Drinks get spilt on the flat top of a medical cart, and along its right edge a trim must lead them outside. Distances are from the cabinet's centre plane, its front and the floor. The top panel's surface is at 725 mm and its edge 162.5 mm out; the right panel's outer face is 210 mm out and ends at 720.5 mm; the rear panel's outer face is 425 mm back and ends at 719 mm; the front shell ends 128 mm back, and beside the front post its top is at 725 mm at most. Two 35 mm square posts rise through the trim, 180.5 mm out, 123.5 and 375.5 mm back, each with an M4 thread in its outer face at 742 mm. There is no load beyond wiping, and two are needed each year.

Water follows an underside back to the joint unless something breaks its path. The trim therefore overhangs the right panel by 4 mm and has a drip groove, 1.5 mm wide and 1 mm deep, under the overhang. At the rear a lip turns down and laps 10 mm over the rear panel.

The flat part is 4 mm thick, level with the top panel, and notched round both posts with 0.5 mm to spare. A bead of neutral-cure silicone, laid once the trim is screwed on, closes those gaps and the 0.5 mm joints to the top panel and the front shell. The model shows the trim without it.

An upstand, 4 mm thick, lies against the posts' outer faces and takes the two M4 screws above the wet level. Its 5 mm holes allow for frame error. A third hole midway is a spare fixing point. The upstand's front end passes over the shell, at least 0.5 mm clear of it, and the silicone fills that gap too. From the flat part's front edge, 128.5 mm back, upstand and flat part are one. If they joined only behind the front post, from 143 mm back, they would leave a 0.5 mm slit beside it, and water would creep through to the post and down into the cabinet.

The upstand also holds a spill back from the right edge, so most of it leaves over the rear lip. The overhang sheds what gets past the upstand or lands outside it.

Lip, groove, notches and upstand in one piece suit laser-sintered PA12, filled and painted, at two a year.

The model, in FreeCAD:

```python
"""Right ledge."""

import math

import FreeCAD as App
import Part
from FreeCAD import Vector

HALF_WIDTH = 210
DEPTH = 425
PANEL = 2
GAP, COVER_HOLE = .5, 5  # covers float on their M4 screws, which takes up the welded frame's error
TOP_Z = 725
SHELL_DEPTH = 128
TRIM_Y, TRIM_Z, TRIM_SCREW_Z = (112, 408), 758, 742
LIP_Y = DEPTH + 3
LIP_Z = TOP_Z - 16
LIP_BEND = 2
LEDGE = 4
LEDGE_OVER = 4
DRIP_GROOVE = (1.5, 1)
TUBE = 35
POST_X = 180.5
FRONT_Y = 123.5
REAR_Y = 375.5
INNER_X = POST_X - TUBE / 2
OUTER_X = POST_X + TUBE / 2


def box(x0, x1, y0, y1, z0, z1):
    return Part.makeBox(x1 - x0, y1 - y0, z1 - z0, Vector(x0, y0, z0))


def roof(front, back, x0, x1):
    """The top and its lip, with a rounded bend between them."""
    bend = LIP_BEND + PANEL
    middle = bend * (1 - math.sqrt(0.5))
    bend_start = Vector(x0, LIP_Y, TOP_Z - bend)
    bend_end = Vector(x0, LIP_Y - bend, TOP_Z)
    lower = Part.makePolygon([
        bend_end,
        Vector(x0, front, TOP_Z),
        Vector(x0, front, TOP_Z - LEDGE),
        Vector(x0, back, TOP_Z - LEDGE),
        Vector(x0, back, LIP_Z),
        Vector(x0, LIP_Y, LIP_Z),
        bend_start,
    ])
    arc = Part.Arc(bend_start, Vector(x0, LIP_Y - middle, TOP_Z - middle), bend_end).toShape()
    return Part.Face(Part.Wire(lower.Edges + [arc])).extrude(Vector(x1 - x0, 0, 0))


TRIM_SCREWS = [(y, TRIM_SCREW_Z) for y in (FRONT_Y, (FRONT_Y + REAR_Y) / 2, REAR_Y)]  # the middle one is a spare fixing point, with a nut

edge, groove = HALF_WIDTH + LEDGE_OVER, HALF_WIDTH + 1

part = roof(SHELL_DEPTH + GAP, DEPTH + GAP, INNER_X, edge)

upstand = box(OUTER_X, OUTER_X + 4, TRIM_Y[0], TRIM_Y[1], TOP_Z + GAP, TRIM_Z)
upstand = upstand.makeFillet(2, [e for e in upstand.Edges if e.BoundBox.XLength > 1])
joint = box(OUTER_X, OUTER_X + 4, SHELL_DEPTH + GAP, TRIM_Y[1], TOP_Z - 1, TOP_Z + 3)  # joins the upstand to the flat part from its front edge on, so that no slit leads to the front post
part = part.fuse([upstand, joint]).removeSplitter()

cuts = [box(groove, groove + DRIP_GROOVE[0], SHELL_DEPTH, DEPTH + GAP, TOP_Z - LEDGE, TOP_Z - LEDGE + DRIP_GROOVE[1])]
for y in (FRONT_Y, REAR_Y):
    cuts.append(box(INNER_X - 1, OUTER_X, y - TUBE / 2 - GAP, y + TUBE / 2 + GAP, TOP_Z - LEDGE - 1, TOP_Z + 1))
for y, z in TRIM_SCREWS:
    cuts.append(Part.makeCylinder(COVER_HOLE / 2, 6, Vector(OUTER_X - 1, y, z), Vector(1, 0, 0)))

result = part.cut(cuts).removeSplitter()
Part.show(result)
```
